We need the front cross member of an engine hoist's welded base. It carries the front of the post's foot.

Take the middle of the member as datum. At each end it is welded to an upright hinge plate. The plates stand 244 mm apart along its axis and splay outwards by 12.5° each, seen from above, wider to the front. A flat foot plate lies on top, held by two M14 x 100 bolts that pass down through the member at 54 mm either side of the middle. A sleeve of 22.2 mm outside diameter is welded in round each bolt, put in from above. The bolts leave room for a member up to 70 mm deep.

With a tonne on the hook, the foot plate presses down with 40 kN, mostly under the post, which is 70 mm wide and stands on the plate over the middle of the member. The base must also stand 1.5 times that. Workshop use, damp and oily. 3,000 a year.

The member is a short beam: 20 kN under each side of the post, 87 mm from the end, makes 1.74 kNm in the middle. At a bolt, 68 mm from the end, it is 1.36 kNm. I choose S355 square tube, 66.7 mm with a 3.4 mm wall, which fits the 70 mm that the bolts allow.

The weakest section is at a bolt, where both the top and bottom walls are drilled. It sees about 110 MPa, or 165 MPa at 1.5 times the load, against a yield of 355. The undrilled middle sees slightly less, about 106 MPa.

The ends are sawn at 12.5° to lie on the splayed plates, 244.3 mm apart on the axis. Each bolt has a 22.5 mm hole in the top wall and a 14.5 mm hole in the bottom. The sleeve drops through the first and stands on the second wall, so bolt tension goes through the sleeve and doesn't crush the tube.

Saw and drill jig are all it needs before welding. It is coated with the base.

CAD program (FreeCAD, mm):

```python
"""Front tube, its middle at the origin: it lies along x, with its top at +Y and its front at +Z."""

from math import cos, radians, tan
import FreeCAD as App
import Part
from FreeCAD import Vector

SIDES = (-1, 1)
INCH = 25.4
PLATE = 6.35
M14_HOLE = 14.5
TUBE_R = 6
SPACER_HOLE = 22.5
BASE = 2.625 * INCH
BASE_WALL = 3.4
LEG_X = 92
LEG_Y = 143
SPLAY = 12.5
LEG_GAP = BASE + 2
POST_X = 186
POST_BOLT_Y = 54


def rounded_bar(x0, x1, size, radius):
    """Square bar along x, its long edges rounded."""
    bar = Part.makeBox(x1 - x0, size, size, Vector(x0, -size / 2, -size / 2))
    long_edges = [e for e in bar.Edges if abs(e.tangentAt(e.FirstParameter).x) > 0.9]
    return bar.makeFillet(radius, long_edges)


def square_tube(size, wall, x0, x1, start=0, end=0):
    """Along x, its ends slanted about y."""
    outer = rounded_bar(x0 - 2 * size, x1 + 2 * size, size, TUBE_R)
    inner = rounded_bar(x0 - 2 * size, x1 + 2 * size, size - 2 * wall, TUBE_R - wall)
    start_run = size * tan(radians(start))
    end_run = size * tan(radians(end))
    outline = Part.makePolygon([
        Vector(x0 - start_run, -size, -size),
        Vector(x1 - end_run, -size, -size),
        Vector(x1 + end_run, -size, size),
        Vector(x0 + start_run, -size, size),
        Vector(x0 - start_run, -size, -size),
    ])
    ends = Part.Face(outline).extrude(Vector(0, 2 * size, 0))
    return outer.cut(inner).common(ends)


FRONT_L = 2 * (LEG_Y + (POST_X - LEG_X) * tan(radians(SPLAY)) - (LEG_GAP / 2 + PLATE) / cos(radians(SPLAY)))
tube = square_tube(BASE, BASE_WALL, -FRONT_L / 2, FRONT_L / 2, -SPLAY, SPLAY)

# Spacer holes through the top wall, bolt holes through the bottom wall
holes = []
for side in SIDES:
    middle = Vector(side * POST_BOLT_Y, 0, 0)
    holes.append(Part.makeCylinder(SPACER_HOLE / 2, BASE, middle, Vector(0, 1, 0)))
    holes.append(Part.makeCylinder(M14_HOLE / 2, BASE, middle, Vector(0, -1, 0)))

result = tube.cut(holes)
Part.show(result)
```
